- Guides two upright rods, one of them a toothed round rack, and carries the motor that drives them.
- Datum: rack axis at the part's underside; x right, y back, z up (mm).
- Rods: 10 diameter at x 0 and 42, each in two bushes 10 × 12 × 10 pressed in from the ends.
- Pinion: module 1, axis along y at x 10.9, z 30; 15.8 over its tips.
- Motor: NEMA 17, face at y 8, pilot 22, screws on a 31 square; any angle about its axis.
- A cap with an O-ring, 22.4 outside, closes the pinion's opening at y −8.
- A support lug lies at y 8, x −30.5 to −8.5: M5 screws at x −14, z 13 and 45; 4 mm dowels at z 5 and 53.
- Stroke 100 down. A rubber ring on the right rod, underside at z 158 when up, ends it on the upper bush.
- Tooth force up to 60 N.
- 40 a year.

The stop ring sets the height: 158 − 100 = 58 mm. That also spreads the bushes well, 48 mm between their middles. The block is 70 × 16 × 58 mm, milled from 6061-T6 and anodised. Around the 12 mm bores 2 mm of metal remains. Both bores are reamed in one set-up, because rods that are not parallel would bind.

A single 22.05 mm bore runs through from back to front. It centres the motor's pilot behind, houses the pinion and takes the cap in front. It cuts into the rack's bore, and there the teeth mesh.

The motor is turned by 45°. Set square, its left screws would fall at x −4.6, inside the rack's bore. As a diamond they clear both rods. They go in from the front, countersunk.

The front mouth has a 20° lead-in, 0.9 mm deep with rounded edges, so the O-ring is not cut.

CAD program (CadQuery, mm):

```python
"""Head."""

import math
import cadquery as cq

PITCH = {2: 0.4, 2.5: 0.45, 3: 0.5, 4: 0.7, 5: 0.8, 6: 1}
CLEAR = {2: 2.4, 2.5: 2.9, 3: 3.4, 4: 4.5, 5: 5.5, 6: 6.6}  # clearance holes, ISO 273
SUNK_HEAD = 2.24  # ISO 10642, times the thread
LEAD_IN = 0.4
PRESS = -0.02
NEMA17 = dict(side=42.3, length=40, holes=31, pilot=22, boss=2, shaft=5, out=18, flat=4.5, front=8, rear=3, corner=4.5, screw=3, deep=4.5)
HEAD_X, HEAD_HALF, HEAD_H = (-19.5, 50.5), 8, 58
ROD_D = 10
ROD_X = 42
BUSH_OD = 12
MODULE = 1
PINION_TEETH = 13
SHIFT = 0.4
PITCH_LINE = ROD_D / 2 - MODULE
PINION_X, PINION_Z = PITCH_LINE + MODULE * (PINION_TEETH / 2 + SHIFT), 30
DIAMOND = NEMA17["holes"] / math.sqrt(2)
Z_MOTOR_SCREWS = [(PINION_X + i * DIAMOND, PINION_Z + j * DIAMOND) for i, j in ((1, 0), (0, 1), (-1, 0), (0, -1))]
LUG_BOLTS, LUG_DOWELS = [(-14, 13), (-14, 45)], [(-14, 5), (-14, 53)]
REGISTER_D = NEMA17["pilot"] + 0.05  # the head's bore takes the motor behind and the cap in front
RING_LEAD_L, RING_LEAD_ANGLE, RING_LEAD_R = 0.9, 20, 0.3  # lead-in for the cap's O-ring, ISO 3601-2
RING_LEAD_D = REGISTER_D + 2 * RING_LEAD_L * math.tan(math.radians(RING_LEAD_ANGLE))

# Workplanes on the outside of the head, normals outward
top = cq.Workplane("XY", origin=(0, 0, HEAD_H))
bottom = cq.Workplane("YX")  # local coordinates are (y, x)
front = cq.Workplane("XZ", origin=(0, -HEAD_HALF, 0))
back = cq.Workplane("ZX", origin=(0, HEAD_HALF, 0))  # local coordinates are (z, x)


def reamed(body, plane, points, d, depth):
    """Plain holes with a 90 degree lead-in."""
    return body.copyWorkplane(plane).pushPoints(points).cskHole(d, d + 2 * LEAD_IN, 90, depth)


def tapped(body, plane, points, m, depth):
    """Blind threads; the tap drill goes two pitches deeper."""
    body = body.copyWorkplane(plane).pushPoints(points).hole(m, depth)
    return body.copyWorkplane(plane).pushPoints(points).hole(m - PITCH[m], depth + 2 * PITCH[m])


head = (
    cq.Workplane("XY", origin=(HEAD_X[0], -HEAD_HALF, 0))
    .box(HEAD_X[1] - HEAD_X[0], 2 * HEAD_HALF, HEAD_H, centered=False)
    .edges("|Z and >X")
    .chamfer(1)
)
head = reamed(head, bottom, [(0, 0), (0, ROD_X)], BUSH_OD, HEAD_H / 2)
head = reamed(head, top, [(0, 0), (ROD_X, 0)], BUSH_OD, HEAD_H / 2)
head = head.copyWorkplane(front).pushPoints([(PINION_X, PINION_Z)]).hole(REGISTER_D)  # NEMA 17

# the cap's ring goes in here
ring_lead = cq.Solid.makeCone(
    RING_LEAD_D / 2,
    REGISTER_D / 2,
    RING_LEAD_L,
    pnt=cq.Vector(PINION_X, -HEAD_HALF, PINION_Z),
    dir=cq.Vector(0, 1, 0),
)
head = head.cut(cq.Workplane(obj=ring_lead))
head = head.faces("%CONE").faces("<Y").edges("%CIRCLE").fillet(RING_LEAD_R)

# clearance holes with a countersink for ISO 10642
head = head.copyWorkplane(front).pushPoints(Z_MOTOR_SCREWS).cskHole(CLEAR[3], SUNK_HEAD * 3, 90)
head = tapped(head, back, [(z, x) for x, z in LUG_BOLTS], 5, 11.5)
head = reamed(head, back, [(z, x) for x, z in LUG_DOWELS], 4 + PRESS, 7.5)

result = head
```
